Clean air keeps coolant mist and fine chips out of a milling spindle's front bearings. We need the cover that closes the air chamber and lets the air out in a fast, even ring round the turning nose.

- Seat: a recess in the front cap, 64 mm across and 3 mm deep, which is the datum for centring. The air chamber opens in its floor, 48 mm across.
- Nose: 42 mm across, 24,000 rpm, passing through the cover. It must never touch.
- Air: about 25 l/min. It should leave at 10 m/s or more.
- Screws: six M3 cap screws, heads 5.5 mm across and 3 mm high, on a 55 mm circle, 60° apart. They also hold the cap and bearings, and each can carry 550 N. No head may stand out where chips collect.
- Quantity: 1,500 a year.

The gap round the nose does the sealing. A 42.5 mm bore leaves 0.25 mm a side, an area of π × 42.25 × 0.25 = 33 mm², and 25 l/min through it runs at up to 12.6 m/s. Twice the gap would halve that speed and miss the 10 m/s.

The outside is 63.9 mm, so in its 64 mm recess the cover can sit at most 0.05 mm off centre. With the recess true, 0.20 mm is left.

The 5 mm thickness comes from the screws. Counterbores 3.2 mm deep sink the 3 mm heads and leave 1.8 mm of metal under them, backed by the floor of the recess. At 550 N the pressure under a head is 550 / 14.7 = 37 MPa, before tightening. Between the screw holes and the chamber, 1.8 mm of flat face remains to close the joint.

It is a plain ring, turned from stainless 304 because it stands in coolant, then drilled.

CAD program (build123d, mm):

```python
"""Seal cover. The outer face, with the counterbores, is at z = 0; the face that seats in the recess is at z = 5."""

from math import cos, radians, sin
from build123d import *

EDGE = 0.3
SLIP = 0.05
M3_CLEAR = 3.4
M3_SINK = 6
SIX = range(30, 360, 60)
COVER_D = 64
COVER_L = 5
COVER_CIRCLE = 55
COVER_SINK = 3.2
NOSE_D = 42
SEAL_GAP = 0.25


def section(*points):
    """Half section through the axis, from (diameter, z) corners."""
    with BuildSketch(Plane.XZ) as sketch:
        Polygon(*[(d / 2, z) for d, z in points], align=None)
    return sketch.sketch


def turned(*rows, mode=Mode.ADD):
    """Revolves rows of (diameter, z) or (diameter, from, to)."""
    points = [(d, z) for d, *places in rows for z in places]
    revolve(section((0, points[0][1]), *points, (0, points[-1][1])), Axis.Z, mode=mode)


def bored(*rows):
    turned(*rows, mode=Mode.SUBTRACT)


def polar(circle, angles):
    return [(circle / 2 * cos(radians(a)), circle / 2 * sin(radians(a))) for a in angles]


def axial(circle, angles, z, way):
    """Mouths of holes on a circle; each plane's z points along way, here out of the metal, as CounterBoreHole cuts against it."""
    return [Plane((x, y, z), z_dir=(0, 0, way)) for x, y in polar(circle, angles)]


def ring(bore, d, length, edge=0):
    with BuildPart() as p:
        turned((d, 0, length))
        bored((bore, 0, length))
        if edge:
            chamfer(p.edges().filter_by(GeomType.CIRCLE), edge)
    return p.part


with BuildPart() as p:
    add(ring(NOSE_D + 2 * SEAL_GAP, COVER_D - 2 * SLIP, COVER_L, EDGE))
    with Locations(*axial(COVER_CIRCLE, SIX, 0, -1)):
        CounterBoreHole(M3_CLEAR / 2, M3_SINK / 2, COVER_SINK)

result = p.part
```
